A mower's floating deck has a crosswise bar at its front that meets stumps and banks. Three shoes on the bar must ride up over them and lift the deck before its guard touches. Datum: the bar's axis.

- Bar: steel tube, 25 mm outside.
- The shoe's lowest face lies 31 below the axis, which is 11 below the blade's cut.
- The guard's front lip begins 29 behind the axis, at about the shoe's height.
- The deck's whole weight, 186 N, may rest on one shoe. Blows from ahead reach 700 N.
- The shoe slides on turf, gravel and kerbs, and must not dig in when the mower turns.
- 900 a year.

Riding up asks for a ramp, and sliding asks for a short flat sole. One strip of 4 mm S235, 40 mm wide, gives both with a single bend.

The ramp rises forward at 40° and lies against the underside of the bar, where it is welded. The push of a stump that meets it close under the bar therefore goes almost straight into the tube; a lower stump bends the ramp. The flat of the sole is 11 mm long and ends 25 mm behind the bar's axis, 4 mm before the guard's lip.

The sole overhangs the bar's contact line by 33 mm. With the whole deck on its rear edge, 186 N × 33 mm on a section of 40 × 4 gives 58 MPa, which S235 carries. A low stump is worse, and sets the thickness: at the ramp's foot, 20 mm below and 17 mm behind the contact line, the blow and the deck's weight give (700 N × 20 mm + 186 N × 17 mm) / 107 mm³ = 160 MPa, while S235 yields at 235. A 3 mm strip would reach about 290 MPa and stay bent. The free corners are rounded to 2 mm and the blank is tumbled, so no sharp edge cuts the turf in a turn. The shoe is coated with the deck; the sole will soon wear bare.

The model, in CadQuery:

```python
"""Skid shoe. The origin is under the front edge of the sole; the ramp lies against the push bar."""

import math
import cadquery as cq

SHOE_W = 40
SHOE_T = 4  # a low stump would bend 3 mm
SHOE_RAMP = 40
SHOE_RAMP_L = 33
SHOE_SOLE = 11

radius = SHOE_T  # inside of the bend
corner = 2
sin, cos = math.sin(math.radians(SHOE_RAMP)), math.cos(math.radians(SHOE_RAMP))
hinge = SHOE_T + radius  # height of the bend's axis, above x = 0

shoe = (
    cq.Workplane("XZ")
    .moveTo(SHOE_SOLE, 0)
    .lineTo(0, 0)
    .tangentArcPoint((-hinge * sin, hinge - hinge * cos), relative=False)
    .polarLine(SHOE_RAMP_L, 180 - SHOE_RAMP)
    .polarLine(SHOE_T, 90 - SHOE_RAMP)
    .polarLine(SHOE_RAMP_L, -SHOE_RAMP)
    .tangentArcPoint((0, SHOE_T), relative=False)
    .lineTo(SHOE_SOLE, SHOE_T)
    .close()
    .extrude(SHOE_W / 2, both=True)
)

# rounded corners of the sole and of the ramp
shoe = shoe.edges("|Z").fillet(corner)
shoe = shoe.edges(cq.selectors.ParallelDirSelector(cq.Vector(sin, 0, cos))).fillet(corner)

result = shoe
```
